Design the front wall of a tractor's side tank. The same wall serves the fuel tank and the hydraulic oil tank, so 40 are needed a year. It closes a folded shell; measured from the shell's underside and its lengthwise middle plane, the inside runs from 3 to 335 mm high and from 127 mm on one side to 124 mm on the other. The two inside corners on the 127 mm side have an 8 mm radius; the other side is a flat sheet. A partition stands on the middle plane and meets this wall. Feed and return hoses both arrive here, each on a round boss 56 mm across with a 46 mm spigot, and must lie on opposite sides of the partition. Inside pressure reaches 0.1 bar, plus the liquid's own head.

Everything around this wall is welded and must stay tight, so it is a flat blank of 3.04 mm S235, cut by laser. It measures 251 × 332 mm. Two corners have an 8.3 mm radius to seat in the shell's bends; the other two are square, against the flat side.

Without help from the partition, 0.1 bar and 0.3 m of oil bend the sheet with 0.42 × 0.0126 × 251² / 3.04² = 36 MPa, which is low for this steel.

The feed hole is 45 mm up and 45 mm to one side. Its centre is 42 mm above the tank floor, so dirt and water can settle below it. The return hole is 160 mm up and 70 mm to the other side. Both are 46.4 mm, an easy fit for the spigots, and both bosses clear the partition and the shell. One pattern serves both tanks.

The part in CadQuery (millimetres):

```python
"""Tank front."""

import cadquery as cq

SHEET = 3.04
TANK_WIDTH = 260
TANK_HEIGHT = 335
TANK_BEND = 8
TANK_PORTS = [(-45, 45), (70, 160)]

BOSS_SPIGOT = 46


def tank_wall(*places):
    half = TANK_WIDTH / 2 - SHEET
    return (
        cq.Workplane("XY")
        .workplane(offset=-SHEET / 2)
        .moveTo(-half, SHEET)
        .rect(2 * half - 3, TANK_HEIGHT - SHEET, centered=False)
        .pushPoints(places)
        .circle((BOSS_SPIGOT + 0.4) / 2)
        .extrude(SHEET)
        .edges("|Z and <X")
        .fillet(TANK_BEND + 0.3)
    )


def make_tank_front():
    return tank_wall(*TANK_PORTS)


result = make_tank_front()
```
